The low skirt round a rehabilitation robot's base hides battery, transformer and wiring. Two of these enclose it, one on each side, meeting on the middle plane. One part number must serve both sides, the second turned half round, so we need 100 a year.

Heights are from the floor; lengths are from the middle of the four posts. The posts stand 205 mm ahead and behind, with outer faces 337 mm from the middle plane and M5 threads at 180 and 400 mm. The base tubes' tops are at 121 mm. An upper casing overlaps the skirt from 432 mm up; at that height its inside is 353 mm from the middle plane at the sides and 313 mm from the middle at the ends.

In an emergency a 10 mm crank shaft goes in through the front post on the left side, 239 mm up. Shoes and mops knock the skirt daily.

A hundred shells a year suit thermoforming from one mould. They are 340 mm deep, and drawn as a closed pan the sheet would thin to about a third. But they bend one way only, so the hot sheet is draped over the mould and keeps its thickness. I use 3 mm flame-retardant ABS, since mains parts stand behind it.

Each shell is a three-sided band, open above and below. Its long side lies straight on the posts, so its outside is 340 mm from the middle plane. The ends reach 308 mm at the open edge, inside the casing's 313, and draft inward by 3° so that the shell leaves the mould.

It runs from 132 to 480 mm high. That clears the base tubes by 11 mm and tucks 48 mm up behind the casing, so no gap shows. Four 5.5 mm holes meet the post threads.

The crank hole is 11 mm, on one post line only. Turned half round, that line becomes the front post on the left. On the right-hand shell the same hole lands at the rear and stays plugged, which keeps one part number.

Alone, the ends wouldn't withstand shoes and mops. Each is a 3 mm flap, free for 315 mm from its corner to the seam: 10 N at the open edge would bend it in by about 60 mm, and the lowered column passes only 12 mm inside its top. So I ask the base frame's designer for two steel flats behind each end, 30 x 8 mm, bent by 6° at the seam, tapped M5 and centred 150 and 400 mm up. The upper one ends 20 mm below the lowered column's shell. At both corners they turn back along the inside of the long sides, with an outer radius of 22 mm, and butt against the posts, because the plastic corners alone would give way. The posts' own corners are rounded by 10 mm, so an 8 mm tip would meet only the curve and be wedged outward; a 20 mm piece of the same flat, welded inside each tip, brings it onto the post's flat side. The flats join both shells, through 5.5 mm holes 140 and 280 mm from the middle plane; 250 N at the middle of one flat, which spans 666 mm from side to side, then bends it by 5.7 mm. Holes nearer the seam would put the front screws behind the socket pod, which stands 30 mm ahead of the skirt and reaches 118 mm to each side, so no key would get to them. The last 140 mm of each end therefore lie on the flats unscrewed: a pull of 10 N at the open edge opens the seam by about 5 mm.

CAD program (FreeCAD, mm):

```python
"""Plinth shell, as it sits on the right: x forward from the middle of the posts, y up from the floor, z out from the middle plane."""

import math
import FreeCAD as App
import Part
from FreeCAD import Vector

WALL = 3
DRAFT = 3
SEAM = 0.5
CLEAR = {3: 3.4, 4: 4.5, 5: 5.5, 6: 6.6, 8: 9, 10: 11, 12: 13.5, 14: 17, 16: 18}
TUBE = 76.2
BASE_BOTTOM = 45
BASE_TOP = BASE_BOTTOM + TUBE
POST_X = 205
POST_FACE = 337
PLINTH_SCREWS = (180, 400)
LUG_H = 28
HAND_DRIVE = 90
HAND_HOLE = 11
LIFT_PIN = BASE_TOP + LUG_H
PLINTH_L, PLINTH_Y = 305, (132, 480)  # half length
FLAT_Y, FLAT_SCREWS = (150, 400), (140, 280)  # the steel flats behind the ends, and their screws from the middle plane


def plinth_form(inset):
    """The drafted, rounded body of a formed shell that fits over PLINTH_L at z = 0; inset = WALL gives its inside."""
    draft = math.radians(DRAFT)
    bottom, top = SEAM - 4 * inset, POST_FACE + WALL - inset
    low, high = PLINTH_Y[0] - inset, PLINTH_Y[1] + inset
    foot, head = [PLINTH_L + (WALL - inset) / math.cos(draft) - z * math.tan(draft) for z in (bottom, top)]
    points = [
        Vector(-foot, low, bottom),
        Vector(-head, low, top),
        Vector(head, low, top),
        Vector(foot, low, bottom),
    ]
    body = Part.Face(Part.makePolygon(points + points[:1])).extrude(Vector(0, high - low, 0))
    edges = [e for e in body.Edges if e.CenterOfMass.z > top - 0.01 and abs(e.CenterOfMass.x) > 1]
    return body.makeFillet(25 - inset, edges)


part = plinth_form(0).cut(plinth_form(WALL))

holes = [Part.makeCylinder(CLEAR[5] / 2, 500, Vector(x, y, 0)) for x in (-POST_X, POST_X) for y in PLINTH_SCREWS]
holes.append(Part.makeCylinder(HAND_HOLE / 2, 500, Vector(-POST_X, LIFT_PIN + HAND_DRIVE, 0)))
for y in FLAT_Y:
    for z in FLAT_SCREWS:
        holes.append(Part.makeCylinder(CLEAR[5] / 2, 1000, Vector(-500, y, z), Vector(1, 0, 0)))  # through both ends

result = part.cut(holes)
Part.show(result)
```
